Design the part that carries a NEMA 17 stepper motor (22 mm pilot, four M3 on a 31 mm square) under the deck of a syringe pump and lets its belt be fitted and tensioned, by moving 4 mm up and 1.5 mm down. From the shaft's axis and the motor's mounting face, the fixed support is a block whose outer side face lies 30 mm to one side and whose end face is level with the mounting face; its two M4 threads are 14 mm behind that face, 1.3 mm below and 11.7 mm above the axis, and the edge between its two faces has a 1.5 mm chamfer. An optical sensor with M2 screws sits on the pulley side, 23 mm to the other side and 8 mm above and below the axis, the deck's base is 27.2 mm above the axis, and the belt pulls upwards with up to 40 N, 19.5 mm in front of the motor; the yearly need is 1,500, indoors.

One plate with one folded flange does it, cut by laser from 2 mm galvanised steel. The plate takes the motor, and the flange lies against the side of the block. Together they form a corner that is to slide on two faces, so that the motor stays square while it moves. The bend's inside radius is therefore 1 mm, which a soft grade such as DX51D takes. With a radius of 2 mm, the sheet's own thickness, the edges of the block's 1.5 mm chamfer would run 0.06 mm into the bend, and the corner could not seat on both. With 1 mm they lie 1.5 − 1 = 0.5 mm beyond it, on the flat of plate and flange.

The flange has two upright slots, 4.5 mm wide with 5.5 mm between end centres. That is exactly the 4 + 1.5 mm of travel. The belt acts 33.5 mm from the screws, which stand 13 mm apart: 40 × 33.5 / 13 = 103 N sideways on each, which the clamped joint holds by friction.

The plate reaches 22 mm above the shaft. With the motor raised by 4 mm it still clears the base by 1.2 mm. Pilot hole and screw holes are 22.3 and 3.4 mm.

The sensor's two holes are tapped M2 straight into the sheet, so no nuts are needed behind the motor.

The part in FreeCAD (millimetres):

```python
"""Motor bracket.

The shaft's axis is x = y = 0, y is up and x points away from the block, here called the hanger.
The plate's pulley side is z = 0, and the motor's mounting face lies at z = 2.
"""

import math
import FreeCAD as App
import Part
from FreeCAD import Vector


def both_sides(x, y):
    return [(x, -y), (x, y)]


CLEAR = {2: 2.4, 2.5: 2.7, 3: 3.4, 4: 4.5}
AXIS_Z = 85
SEAT_X = -89
SPACER_L = 3
SHOULDER_X = SEAT_X + SPACER_L
MOTOR_HOLES = 31
MOTOR_PILOT = 22
SHAFT_L = 24
BELT_PITCH = 2
BELT_TEETH = 72
MOTOR_TEETH, SCREW_TEETH = 16, 32
MOTOR_R, SCREW_R = (teeth * BELT_PITCH / (2 * math.pi) for teeth in (MOTOR_TEETH, SCREW_TEETH))
BELT_FREE = BELT_PITCH * (BELT_TEETH - (MOTOR_TEETH + SCREW_TEETH) / 2)
CENTRES = (BELT_FREE + math.sqrt(BELT_FREE**2 - 8 * (SCREW_R - MOTOR_R) ** 2)) / 4
PULLEY_W = 9
BELT_X = SHOULDER_X + PULLEY_W / 2
MOTOR_X, MOTOR_Z = BELT_X - PULLEY_W / 2 + SHAFT_L, AXIS_Z - CENTRES
MOTOR_SCREWS = [(a * MOTOR_HOLES / 2, b * MOTOR_HOLES / 2) for a in (-1, 1) for b in (-1, 1)]
MOUNT_T, MOUNT_W, MOUNT_FOOT_L, MOUNT_ABOVE, MOUNT_BELOW, MOUNT_REAR, MOUNT_FRONT = 2, 33, 19, 22, 22, 22, 29
MOUNT_BEND_R = 1  # inside the bend, clear of the 1.5 chamfer on the hanger's edge
MOUNT_FOOT_H = MOUNT_ABOVE - MOUNT_W / 2
SLACK, TENSION = 4, 1.5  # the bracket slides on its hanger: up to take the belt over the pulley's flange, down to tension it
HANGER_L = 28
HANGER_T = 8
HANGER_AT = (MOTOR_X + HANGER_L / 2, -26)
MOUNT_SCREWS_Z = (36, 49)  # heights of the block's threads in the pump, where the motor's shaft is at MOTOR_Z
SENSOR_SCREWS = both_sides(23, 8)
MOUNT_FOLD = ((HANGER_AT[1] - HANGER_T / 2 + MOUNT_BEND_R, MOUNT_FOOT_H), 180, MOUNT_W, 90, MOUNT_T, MOUNT_BEND_R)


def rounded_face(corners):
    """A face with square corners (x, y, r), each rounded to its r."""
    points = [Vector(x, y, 0) for x, y, _ in corners]
    arcs = []
    for i, (_, _, r) in enumerate(corners):
        p = points[i]
        u = (points[i - 1] - p).normalize() * r
        v = (points[(i + 1) % len(points)] - p).normalize() * r
        arcs.append((p + u, p + (u + v) * (1 - math.sqrt(0.5)), p + v))
    edges = []
    for i, (start, middle, end) in enumerate(arcs):
        edges.append(Part.LineSegment(arcs[i - 1][2], start).toShape())
        if corners[i][2] > 0:
            edges.append(Part.Arc(start, middle, end).toShape())
    return Part.Face(Part.Wire(edges))


def circle_face(x, y, r):
    return Part.Face(Part.Wire(Part.makeCircle(r, Vector(x, y, 0))))


def slot_face(x, y, length, d):
    """A slot along y, its length taken between the centres of its ends."""
    r, low, high = d / 2, y - length / 2, y + length / 2
    return Part.Face(Part.Wire([
        Part.LineSegment(Vector(x + r, low, 0), Vector(x + r, high, 0)).toShape(),
        Part.Arc(Vector(x + r, high, 0), Vector(x, high + r, 0), Vector(x - r, high, 0)).toShape(),
        Part.LineSegment(Vector(x - r, high, 0), Vector(x - r, low, 0)).toShape(),
        Part.Arc(Vector(x - r, low, 0), Vector(x, low - r, 0), Vector(x + r, low, 0)).toShape(),
    ]))


def fold_start(fold):
    return App.Placement(Vector(*fold[0], 0), App.Rotation(Vector(0, 0, 1), fold[1]))


def fold_axis_height(fold):
    return fold[4] + fold[5] if fold[3] > 0 else -fold[5]


def fold_end(fold):
    """Where the flange's own outline lies, x running on from the bend."""
    height = fold_axis_height(fold)
    turn = App.Placement(Vector(0, 0, height), App.Rotation(Vector(0, 1, 0), -fold[3]))
    return fold_start(fold) * turn * App.Placement(Vector(0, 0, -height), App.Rotation())


def flange(fold, outline):
    """A bend and the flange beyond it."""
    _, _, width, angle, t, _ = fold
    section = Part.Face(Part.makePolygon([
        Vector(0, -width / 2, 0), Vector(0, width / 2, 0), Vector(0, width / 2, t),
        Vector(0, -width / 2, t), Vector(0, -width / 2, 0)]))
    bend = section.revolve(Vector(0, 0, fold_axis_height(fold)), Vector(0, -1, 0), angle)
    bend = bend.transformed(fold_start(fold).toMatrix())
    beyond = outline.extrude(Vector(0, 0, t)).transformed(fold_end(fold).toMatrix())
    return bend.fuse(beyond)


def motor_bracket_outline():
    bend, low = MOUNT_FOLD[0][0], MOUNT_ABOVE - MOUNT_W
    outline = rounded_face([
        (-MOUNT_REAR, -MOUNT_BELOW, 3), (MOUNT_FRONT, -MOUNT_BELOW, 3), (MOUNT_FRONT, MOUNT_ABOVE, 3),
        (bend, MOUNT_ABOVE, 0), (bend, low, 0), (-MOUNT_REAR, low, 3)])
    holes = [circle_face(0, 0, (MOTOR_PILOT + 0.3) / 2)]
    holes += [circle_face(x, y, CLEAR[3] / 2) for x, y in MOTOR_SCREWS]
    return outline.cut(holes).Faces[0]


def foot_outline(length, width, r):
    """A flange with two round corners."""
    return rounded_face([(0, -width / 2, 0), (length, -width / 2, r), (length, width / 2, r), (0, width / 2, 0)])


def motor_bracket_foot():
    foot = foot_outline(MOUNT_FOOT_L, MOUNT_W, 3)
    slots = [slot_face(HANGER_L / 2 - MOUNT_BEND_R, MOTOR_Z + MOUNT_FOOT_H - z + (SLACK - TENSION) / 2,
                       SLACK + TENSION, CLEAR[4]) for z in MOUNT_SCREWS_Z]
    return foot.cut(slots).Faces[0]


bracket = motor_bracket_outline().extrude(Vector(0, 0, MOUNT_T))
bracket = bracket.fuse(flange(MOUNT_FOLD, motor_bracket_foot()))
bracket = bracket.cut([Part.makeCylinder(2 / 2, MOUNT_T + 2, Vector(x, y, -1)) for x, y in SENSOR_SCREWS])

result = bracket.removeSplitter()
Part.show(result)
```
